A carved horse's head turns on a sleeve through both cheeks, and one of these closes each end of it. The sleeve is tapped M3 right through and ends 0.1 mm below the floor of a round seat in the cheek. That seat is 9.3 across, and the hole in its floor is 4.5. The part must hold the sleeve in place, bear on lacquered wood without marking it, and look right as an ornament beside brass fittings. A dealer should be able to undo it with a plain screwdriver. The load is only the head's weight and an occasional tug, in a dry room; we need 1,000 a year.

A bought M3 screw would need a washer and look like a repair, so I turn a screw with its own broad head. It is 9 mm across in the 9.3 seat and 1.6 thick. Over the 4.5 hole that leaves a ring of about 48 mm² on the wood, so hand tightening doesn't dent it.

The shank is 6 long. Its first 1.1 mm is relieved to 2.3 across, so that the thread can run out before the head and the head seats flat. Nearly 5 mm of M3 thread remains, ample for a light head.

A slot 1 wide and 0.5 deep runs right across the face for a plain screwdriver. It is shallow, which suits a screw that is only nipped up. C360 brass turns and threads cleanly and matches the other fittings; 0.3 chamfers take off the sharp rims.

The part in CadQuery (millimetres):

```python
"""Disc screw. M3."""

import cadquery as cq

DISC_D = 9
DISC_T = 1.6
DISC_SLOT = (1, 0.5)
DISC_SHANK, DISC_RELIEF = 6, (2.3, 1.1)
BREAK = 0.3  # chamfer of turned ends

disc = cq.Workplane("XY").circle(DISC_D / 2).extrude(DISC_T)
relief = cq.Workplane("XY").circle(DISC_RELIEF[0] / 2).extrude(-DISC_RELIEF[1])
shank = (
    cq.Workplane("XY")
    .workplane(offset=-DISC_SHANK)
    .circle(1.5)
    .extrude(DISC_SHANK - DISC_RELIEF[1])
)
slot = (
    cq.Workplane("XY")
    .workplane(offset=DISC_T - DISC_SLOT[1])
    .rect(DISC_D + 1, DISC_SLOT[0])
    .extrude(DISC_SLOT[1])
)

result = (
    disc.union(relief)
    .union(shank)
    .faces("<Z or >Z")
    .edges()
    .chamfer(BREAK)
    .cut(slot)
)
```
